Behind the camera on a drone's gimbal sits a motion sensor on a small board. It needs a cover against dust, sun and fingers, as light as possible because it moves with the camera.

Datum: the flat metal back that the board is taped to, at the board's centre. The board is 22 mm along x and 20 mm along y, and its parts reach 6.8 mm up. A plug, 9.4 mm wide, leaves over the +y edge, between 2.9 and 6.3 mm up. It must go in and out with the cover on. Two M2 threads lie in the back at x = ±16 mm.

The cover carries no load beyond its own weight. We want 500 a year.

Sunlight decides the plastic: ASA weathers well outdoors. The cover is moulded, with 1.2 mm walls to keep it light.

Inside it measures 23 x 21 mm, half a millimetre more than the board on each side, and 7.8 mm high, 1 mm above the tallest part. The outside is 25.4 x 23.4 x 9 mm. Walls lean 1° to leave the mould, and edges are rounded. Two ears, 2 mm thick, carry 2.4 mm holes, 32 mm apart, for the M2 screws.

The plug's way is a mouth in the +y wall that runs down to the rim. A closed window would need a slide in the mould; an open mouth is formed by the two halves shutting on each other. For that its sides lean 4°, from 11.2 mm wide at the rim to about 10.2 mm at its top, 7 mm up. At the plug's upper edge it is still 10.3 mm wide, so the plug passes.

The model, in OpenSCAD:

```openscad
// Sensor cover.

$fn = 96;

SHUT_OFF = 4;  // on walls whose openings a mould's halves shut between them
FREE = 2.4;  // for M2, ISO 273 medium, in moulded, routed and laser-cut pieces
SENSOR_COVER = [25.4, 23.4, 9];
COVER_WALL = 1.2;
COVER_SCREWS = 32;
COVER_EAR = [6, 2];
COVER_MOUTH = [11.2, 7];

DRAFT = 1;
CORNER = 2.5;
eps = 0.01;

long = SENSOR_COVER[0];
wide = SENSOR_COVER[1];
high = SENSOR_COVER[2];

// A drafted post with its top edge rounded; its radius is r at z = 0.
module post(r, h, round_r, below = 0) {
    steps = 24;
    centre = [r - (h - round_r) * tan(DRAFT) - round_r / cos(DRAFT), h - round_r];
    rotate_extrude()
        polygon(concat(
            [[0, -below], [r + below * tan(DRAFT), -below]],
            [for (i = [0 : steps])
                let (a = DRAFT + (90 - DRAFT) * i / steps)
                centre + round_r * [cos(a), sin(a)]],
            [[0, h]]
        ));
}

// A drafted block with round corners and a rounded top edge.
module shell(l, w, h, r, round_r, below = 0) {
    hull()
        for (x = [-1, 1], y = [-1, 1])
            translate([x * (l / 2 - r), y * (w / 2 - r), 0])
                post(r, h, round_r, below);
}

// The way for the sensor's plug, open toward the rim.
module cover_mouth() {
    base = [COVER_MOUTH[0], 4 * COVER_WALL] + 2 * eps * tan(SHUT_OFF) * [1, 1];
    inset = (COVER_MOUTH[1] + eps) * tan(SHUT_OFF);
    translate([0, wide / 2, -eps])
        linear_extrude(height = COVER_MOUTH[1] + eps,
                       scale = [1 - 2 * inset / base[0], 1 - 2 * inset / base[1]])
            square(base, center = true);
}

module room() {
    shell(long - 2 * COVER_WALL, wide - 2 * COVER_WALL, high - COVER_WALL,
          CORNER - COVER_WALL, 0.4, below = eps);
}

module ears() {
    linear_extrude(height = COVER_EAR[1])
        hull()
            for (x = [-1, 1])
                translate([x * COVER_SCREWS / 2, 0])
                    circle(d = COVER_EAR[0]);
}

difference() {
    union() {
        shell(long, wide, high, CORNER, 1.2);
        ears();
    }
    room();
    cover_mouth();
    for (x = [-1, 1])
        translate([x * COVER_SCREWS / 2, 0, -eps])
            cylinder(d = FREE, h = COVER_EAR[1] + 2 * eps);
}
```
